Each bellows of a pneumatic glove needs an air inlet at its root. The inlet also closes that end against the full thrust.

Datum: on the bellows' axis, at the middle of the clip that holds its neck.
- The neck is copolyester elastomer with an 11 mm bore. Its mouth lies 3.4 mm behind the datum, and the folds begin 3.8 mm ahead. At the datum a ridge 1.2 mm long narrows the bore to 10.6 mm, and the last 0.5 mm before the mouth flares at 45°.
- The clip's rear face is 3.25 mm behind the datum, with a 12.2 mm bore in a 15.5 mm band. The clip is a hook, open over about a quarter of its round, and the neck snaps in sideways with the cap already in it.
- A polyurethane tube, 6 mm outside and 4 mm inside, comes from straight behind and is pushed on by hand.
- Air runs from -80 to +120 kPa. The thrust is 20 N rearward and the suction 13 N forward, and the clip must take the suction.
- The joint to the neck must stay airtight for 175,000 cycles a year.
- 3,000 a year.

The neck is copolyester elastomer, so I make the cap of the same family and weld it in. The grade is hard, 72 Shore D, because a soft barb would let the tube slip.

A 10.95 mm spigot reaches 5.9 mm into the 11 mm bore. Without its shallow groove, its rounded tip and the neck's flared mouth, about 120 mm² bond. Against 20 N that is 0.17 MPa.

Suction pulls the cap forward. A flange of 15 mm, 1.3 mm thick, then bears on the clip's rear face, round the closed three quarters of its 12.2 mm bore, and stays inside the 15.5 mm band.

The barb is 6.5 mm long with a 4.9 mm crest, which stretches the tube's 4 mm bore by almost a quarter. Its tip of 3.9 mm lets the tube start by hand. The airway is 2.3 mm, which leaves the barb about 1 mm of wall.

Inside, the spigot is hollowed to 8.2 mm, so its wall is near the flange's thickness. The cap is injection moulded, split along its axis, and one slide draws cup and airway.

CAD program (OpenSCAD, mm):

```openscad
// Inlet cap. A barb on a spigot; the flange between them bears on the end clip under vacuum.

$fn = 96;

END_CLIP_W = 6.5;
NECK_D = 12;
BELLOWS_WALL = 0.5;
// the shallow groove round the spigot, for the ridge in the neck
WAIST_W = 1.2;
WAIST_DEPTH = 0.2;
NECK_BORE = NECK_D - 2 * BELLOWS_WALL;
CAP_FLANGE_D = 15;
CAP_FLANGE_T = 1.3;
CAP_PLAY = 0.15;
CAP_BORE = 8.2;
NECK_END = END_CLIP_W / 2 + CAP_PLAY;   // a neck's mouth, behind the middle of its clip
SPIGOT_D = NECK_BORE - 0.05;
SPIGOT_END = 2.5;
// barb for 4 mm bore
BARB_D = 4.4;
BARB_CREST = 4.9;
BARB_TIP = 3.9;
AIRWAY = 2.3;
BARB_L = 6.5;
BARB_CONE = 3;

// (radius, length) of a hose barb whose shoulder lies at root.
function barb_profile(root) =
    let (crest = root + BARB_L - BARB_CONE)
    [
        [BARB_D / 2 + 0.04, root],
        [BARB_D / 2, crest],
        [BARB_CREST / 2, crest],
        [BARB_TIP / 2, root + BARB_L]
    ];

CAP_FACE = NECK_END + CAP_FLANGE_T;

r = SPIGOT_D / 2;
mouth = -SPIGOT_END;
rim = CAP_FLANGE_D / 2;

module cap() {
    rotate([-90, 0, 0])
        rotate_extrude()
            polygon(concat(
                [
                    [AIRWAY / 2 + 0.1, NECK_END],
                    [CAP_BORE / 2 - 0.1, NECK_END],
                    [CAP_BORE / 2, mouth],
                    [r - 0.4, mouth + 0.04],
                    [r, mouth + 0.7],
                    [r, -WAIST_W / 2],
                    [r - WAIST_DEPTH, 0],
                    [r, WAIST_W / 2],
                    [r, NECK_END - 0.04],
                    [rim, NECK_END + 0.02],
                    [rim, CAP_FACE - 0.3],
                    [rim - 0.3, CAP_FACE - 0.1]
                ],
                barb_profile(CAP_FACE),
                [[AIRWAY / 2, CAP_FACE + BARB_L]]
            ));
}

cap();
```
